The back-up cells of a robot's position sensors sit in a small cast box on the turning part of the machine. This lid closes it. A fitter opens it to change cells, with ordinary hand tools.

What it has to meet:
- Box rim: 62 × 124 mm outside, corners rounded by 5 mm, machined flat.
- Four M4 threads, 9 mm deep, in the rim's corners at 51 × 113 mm.
- A soft seal, 1 mm thick, lies on the rim. It must stay pressed between the screws too, for IP54.
- Nothing is mounted on the lid, and nothing limits its height.
- Factory air, splashes and the odd knock from a tool.
- Quantity: 400 a year.

Only four screws press the seal, and along the box they stand 113 mm apart. The lid's stiffness has to do the rest. I use flat steel sheet 4 mm thick, eight times as stiff in bending as 2 mm, so it needs no folded rim or ribs.

The outline follows the box, 62 × 124 mm with 5 mm corners, so no edge stands out to catch a sleeve or cable. Four 4.5 mm holes match the threads. An M4 × 12 screw passes lid and seal and has 7 mm left for the 9 mm thread.

Mild steel S235 takes knocks well. The laser cuts outline and holes together, with no tool to make. Tumbling removes the sharp edges a fitter would touch, and black powder coating keeps off rust.

CAD program (build123d, mm):

```python
"""Battery lid."""

import math
from typing import NamedTuple
from build123d import *

DRAFT = 2
LEAD = 0.8  # lead-in chamfer of a seat
PITCH = {3: 0.5, 4: 0.7, 5: 0.8, 6: 1, 8: 1.25, 10: 1.5, 12: 1.75, 16: 2}
TAP_DRILL = {3: 2.5, 4: 3.3, 5: 4.2, 6: 5, 8: 6.8, 10: 8.5, 12: 10.2, 16: 14}
DRILL_POINT, BLIND = 118, ("tap", "ream", "way", "gallery")  # holes of these kinds end in the drill's point
CLEARANCE = {3: 3.4, 4: 4.5, 5: 5.5, 6: 6.6, 8: 9, 10: 11, 12: 13.5, 16: 17.5, 20: 24}
PLUG_M = 10
GLAND_M = 12
GALLERY_THREAD = 12
FINE_PITCH = {PLUG_M: 1, GLAND_M: 1.5}
BATTERY_BOX = (62, 124, 57)
BOX_CORNER = 11
LID_T = 4


def corners_of(w, h, at=(0, 0)):
    return [(at[0] + x * w / 2, at[1] + y * h / 2) for x, y in ((1, 1), (-1, 1), (-1, -1), (1, -1))]


def outline(*corners):
    """A polygon; a third number rounds that corner."""
    with BuildSketch() as sketch:
        Polygon(*[c[:2] for c in corners], align=None)
        for x, y, *radius in corners:
            if radius:
                fillet(sketch.vertices().sort_by_distance((x, y, 0))[0], radius[0])
    return sketch.sketch


def oblong(w, h, r=None, at=(0, 0)):
    """A rectangle with round corners, or with round ends."""
    with BuildSketch() as sketch:
        with Locations(at):
            if r:
                RectangleRounded(w, h, r)
            else:
                SlotOverall(max(w, h), min(w, h), rotation=90 * (h > w))
    return sketch.sketch


def arc_slot(r, w, angle, half):
    with BuildSketch() as sketch:
        SlotArc(CenterArc((0, 0), r, angle - half, 2 * half), w)
    return sketch.sketch


def turned(*profile, at=Plane.XY):
    """A solid of revolution about the z of a plane, from (radius, z) corners."""
    with BuildPart() as part:
        revolve(Plane.XZ * outline(*profile), Axis.Z)
    return at * part.part


def capped(profile):
    """Closes a profile on the axis."""
    return [(0, profile[0][1]), *profile, (0, profile[-1][1])]


def prism(sketch, at, height, draft=DRAFT, edge=0):
    """A sketch drawn out of a plane, narrowing by its draft, with a rounded top edge."""
    with BuildPart() as part:
        extrude(at * sketch, height, dir=at.z_dir, taper=draft)
        if edge:
            fillet(part.faces().sort_by(Axis(at.origin, at.z_dir))[-1 if height > 0 else 0].edges(), edge)
    return part.part


class Bore(NamedTuple):
    """A round face, recess or seat. inner: the diameter inside which there is nothing to cut."""
    name: str
    d: float
    floor: float
    top: float
    inner: float = 0
    at: tuple = (0, 0)
    fit: bool = False  # H7, with a lead-in at its top


class Flat(NamedTuple):
    """A rectangular face or pocket with round corners."""
    name: str
    w: float
    h: float
    floor: float
    top: float
    at: tuple = (0, 0)
    angle: float = 0
    r: float = 10


class ArcSlot(NamedTuple):
    """A slot with round ends on a circle about the side's origin; it reaches half degrees to either side of angle."""
    name: str
    r: float
    w: float
    angle: float
    half: float
    floor: float
    top: float


def drilled_depth(holes):
    return holes.depth + (3 * PITCH[holes.d] if holes.kind == "tap" else 0)


def removed(side):
    """The solids that a side's features take away."""
    for cut in side.cuts:
        if isinstance(cut, Bore):
            r = cut.d / 2
            mouth = [(r, cut.top - LEAD), (r + LEAD, cut.top)] if cut.fit else [(r, cut.top)]
            yield turned(*capped([(r, cut.floor), *mouth]), at=Plane(side.plane.location * Pos(*cut.at)))
        elif isinstance(cut, Flat):
            shape = oblong(cut.w, cut.h, cut.r if 2 * cut.r < min(cut.w, cut.h) else None)
            yield prism(shape, Plane(side.plane.location * Pos(*cut.at, cut.floor) * Rot(0, 0, cut.angle)), cut.top - cut.floor, 0)
        elif isinstance(cut, ArcSlot):
            yield prism(arc_slot(cut.r, cut.w, cut.angle, cut.half), side.plane.offset(cut.floor), cut.top - cut.floor, 0)
        else:
            for point in cut.points:
                shoulder, end = cut.top - (GALLERY_THREAD if cut.kind == "gallery" else cut.depth), cut.top - drilled_depth(cut)
                core = (TAP_DRILL[cut.d] if cut.kind == "tap" else cut.d - FINE_PITCH[cut.d] if cut.kind == "gallery" else cut.d) / 2
                wall = [(cut.d / 2, cut.top), (cut.d / 2, shoulder), *[(core, shoulder), (core, end)] * (end < shoulder)]
                tip = end - core / math.tan(math.radians(DRILL_POINT / 2)) * (cut.kind in BLIND)
                yield turned((0, tip), *wall[::-1], (0, cut.top), at=Plane(side.plane.location * Pos(*point)))


def machine(sides):
    """Cuts the features of these sides from the part that is being built."""
    for side in sides:
        add(list(removed(side)), mode=Mode.SUBTRACT)


def pierced(shape, *patterns):
    """A sketch with holes: each pattern is a diameter or a sketch, and its places."""
    with BuildSketch() as sketch:
        add(shape)
        for hole, points in patterns:
            with Locations(*points):
                if isinstance(hole, Sketch):
                    add(hole, mode=Mode.SUBTRACT)
                else:
                    Circle(hole / 2, mode=Mode.SUBTRACT)
    return sketch.sketch


LID_SCREWS = corners_of(BATTERY_BOX[0] - BOX_CORNER, BATTERY_BOX[1] - BOX_CORNER)


def lid_outline():
    return pierced(oblong(*BATTERY_BOX[:2], 5), (CLEARANCE[4], LID_SCREWS))


sketch = lid_outline()
thickness = LID_T
sides = ()

with BuildPart() as part:
    extrude(sketch, thickness)
    machine(sides)

result = part.part
```
